Deionised water and silicon slurry spray the nose of a dicing spindle, and a cover must keep them out by letting the bearing's spent air blow out along the shaft, without rubbing at 60,000 rpm. It sits on a 51 mm thrust plate with a spigot 31.9 mm across and 2 mm long; measured from that plate's face, the shaft is 26 mm thick up to 2 mm and 12 mm beyond. On a 22.5 mm radius, anticlockwise from 3 o'clock seen from the blade, M3 screw heads, 5.5 mm wide and 3 mm high, stand on the plate at 30, 75, 135, 210 and 260°, holes for two more M3 screws are free at 105 and 330°, and spent air comes through at 90°. Plan for 1,500 covers a year.

Air is the seal, so the cover needs a narrow outlet and a room that feeds it. The outlet is a 14 mm bore, which leaves a 1 mm gap round the 12 mm shaft. Behind it a recess of 32 mm, 4.4 mm deep, fits over the spigot and clears the shaft's step by 2.4 mm. The air that arrives at 90° is led into this recess by a radial drilling just ahead of the spigot, plugged at the rim.

The cover is turned from stainless 303, which stands water and slurry, and is 5.5 mm thick. Five windows, 6.2 mm wide and 3.7 mm deep, are milled into the rear face. They clear the plate's screw heads by 0.7 mm in height, and 1.8 mm of metal stays in front of them. The cover's own two screws must be reached from the front, so they sit in notches 2.5 mm deep in that face.

CAD program (FreeCAD, mm):

```python
"""Nose cover."""

import math
import FreeCAD as App
import Part
from FreeCAD import Vector

G18 = 9.73  # 1/8 pipe port, parallel, for taper fittings to ISO 7-1, which go in 7.4 at most
CORE = {2.5: 2.05, 3: 2.5, 4: 3.3, 5: 4.2, 6: 5, 10: 8.5, G18: 8.8}
EDGE = 0.3  # broken edges
SUPPLY = 90
DUCT_D = CORE[2.5]
NOSE_D = 51
COVER_T = 5.5
STACK_R = 22.5
STACK_HOLE = 3.2
STACK_ANGLES, COVER_ANGLES = (30, 75, 135, 210, 260), (105, 330)  # five screws end under the cover, two pass through it
WINDOW_W = 6.2
WINDOW_DEPTH = 3.7
NOTCH_DEPTH = 2.5
COVER_DUCT_Z = 3.2
PLUG_THREAD = 3.2
SPIGOT_D = 32
COVER_RECESS = 4.4
COVER_BORE = 14


def polar(r, angle, z=0):
    return Vector(r * math.cos(math.radians(angle)), r * math.sin(math.radians(angle)), z)


def radial_sink(d, depth, r, angle, z):
    """A round hole sunk into a round face, toward the axis."""
    return Part.makeCylinder(d / 2, depth, polar(r, angle, z), polar(-1, angle))


def slot(angle, start, depth):
    """A slot centred on the rim, with its inner end round the screw."""
    r = WINDOW_W / 2
    inner, outer = STACK_R, NOSE_D - STACK_R
    a, b = Vector(inner, -r, start), Vector(outer, -r, start)
    c, d = Vector(outer, r, start), Vector(inner, r, start)
    wire = Part.Wire([
        Part.LineSegment(a, b).toShape(),
        Part.Arc(b, Vector(outer + r, 0, start), c).toShape(),
        Part.LineSegment(c, d).toShape(),
        Part.Arc(d, Vector(inner - r, 0, start), a).toShape(),
    ])
    piece = Part.Face(wire).extrude(Vector(0, 0, depth))
    piece.rotate(Vector(0, 0, 0), Vector(0, 0, 1), angle)
    return piece


cover = Part.makeCylinder(NOSE_D / 2, COVER_T)
cover = cover.makeChamfer(EDGE, [e for e in cover.Edges if e.CenterOfMass.z > COVER_T - 0.01])
cover = cover.cut(Part.makeCylinder(COVER_BORE / 2, COVER_T + 2, Vector(0, 0, -1)))
cover = cover.cut(Part.makeCylinder(SPIGOT_D / 2, COVER_RECESS))
for angles, start, depth in ((STACK_ANGLES, 0, WINDOW_DEPTH), (COVER_ANGLES, COVER_T - NOTCH_DEPTH, NOTCH_DEPTH)):
    for angle in angles:
        cover = cover.cut(slot(angle, start, depth))
for angle in COVER_ANGLES:
    cover = cover.cut(Part.makeCylinder(STACK_HOLE / 2, COVER_T + 2, polar(STACK_R, angle, -1)))
cover = cover.cut(Part.makeCylinder(DUCT_D / 2, COVER_DUCT_Z, polar(STACK_R, SUPPLY)))  # spent air that comes through the thrust plate
cover = cover.cut(radial_sink(2.5, PLUG_THREAD, NOSE_D / 2, SUPPLY, COVER_DUCT_Z))
cover = cover.cut(radial_sink(DUCT_D, (NOSE_D - SPIGOT_D) / 2 + 1, NOSE_D / 2, SUPPLY, COVER_DUCT_Z))

result = cover
Part.show(result)
```
